Controls on a robot's rounded corners need recesses, all to one design: two emergency stops and one battery switch.

The wall is 5 mm ABS, with an outside radius of 215 mm about an upright axis and a round 58 mm hole. On one side of the hole the curve ends about 30 mm from its centre, and the wall runs on straight. Depths count from its outside face at the hole's centre.

- The stop button fits a 22.3 mm hole in a panel up to 4 mm thick. Its 40 mm head stands 39 mm above the panel, should end about 3 mm proud of the wall, and is twisted to release.
- The battery switch uses the same hole. Its 46 mm knob ends 18 mm above the panel and must stay sunk.

A palm may hit the stop with 200 N. The recess is joined to the wall from behind, for good. Dry hall. 600 a year.

Three to a robot makes 600 a year, enough for a small mould, and ABS joins the ABS wall with solvent cement.

The floor lies 36 mm deep, which brings the 39 mm stop head 3 mm proud and leaves the switch's knob 18 mm under the face. The cup sits wholly behind the wall, so the full 58 mm hole stays open: 9 mm for fingers on each side of the head.

Walls and floor are 3 mm, within what the button clamps. The sides taper by 1° so that the core draws out, and the floor's corner is rounded, 1.5 mm inside and 4.5 mm outside.

A 74 mm flange follows the wall's inner curve, with 0.1 mm left for the cement. Where the wall runs straight, the gap grows to 0.24 mm at the flange's rim, so the cement is a bodied one, which fills it. Pressing the button pushes the cup away from the wall, so the joint is pulled: 200 N on about 1,660 mm² is 0.12 MPa. The 22.3 mm hole is moulded in.

The part in CadQuery (millimetres):

```python
"""Button cup. z points out of the wall. It lies behind the shell, so the whole of the shell's hole is room for the fingers."""

import math

import cadquery as cq

CORNER = 215
SHELL_T = 5
CUP_D = 58
CUP_DEEP = 36
CUP_T = 3
CUP_FLANGE = 74
BUTTON_HOLE = 22.3
CUP_DRAFT, CUP_R, CUP_BOND = 1, 1.5, 0.1


def behind_corner(inward):
    """What lies so far behind the outside of a corner's wall, in a cup's frame."""
    return (
        cq.Workplane("XZ", origin=(0, 0, -CORNER))
        .circle(CORNER - inward)
        .extrude(2 * CUP_FLANGE, both=True)
    )


def cup_body(wall):
    """The room in a cup, or with wall its outside."""
    radius = CUP_D / 2 + wall
    depth = CUP_DEEP + wall
    bottom_radius = radius - depth * math.tan(math.radians(CUP_DRAFT))
    return (
        cq.Workplane("XZ")
        .polyline([(0, 0), (radius, 0), (bottom_radius, -depth), (0, -depth)])
        .close()
        .revolve(360, (0, 0, 0), (0, 1, 0))
        .faces("<Z")
        .edges()
        .fillet(CUP_R + wall)
    )


def cup_blank():
    return (
        cq.Workplane("XY")
        .circle(CUP_FLANGE / 2)
        .extrude(-3 * SHELL_T)
        .cut(behind_corner(SHELL_T + CUP_T))
        .union(cup_body(CUP_T))
        .intersect(behind_corner(SHELL_T + CUP_BOND))
    )


button_hole = cq.Workplane("XY").circle(BUTTON_HOLE / 2).extrude(-2 * CUP_DEEP)

result = cup_blank().cut(cup_body(0)).cut(button_hole)
```
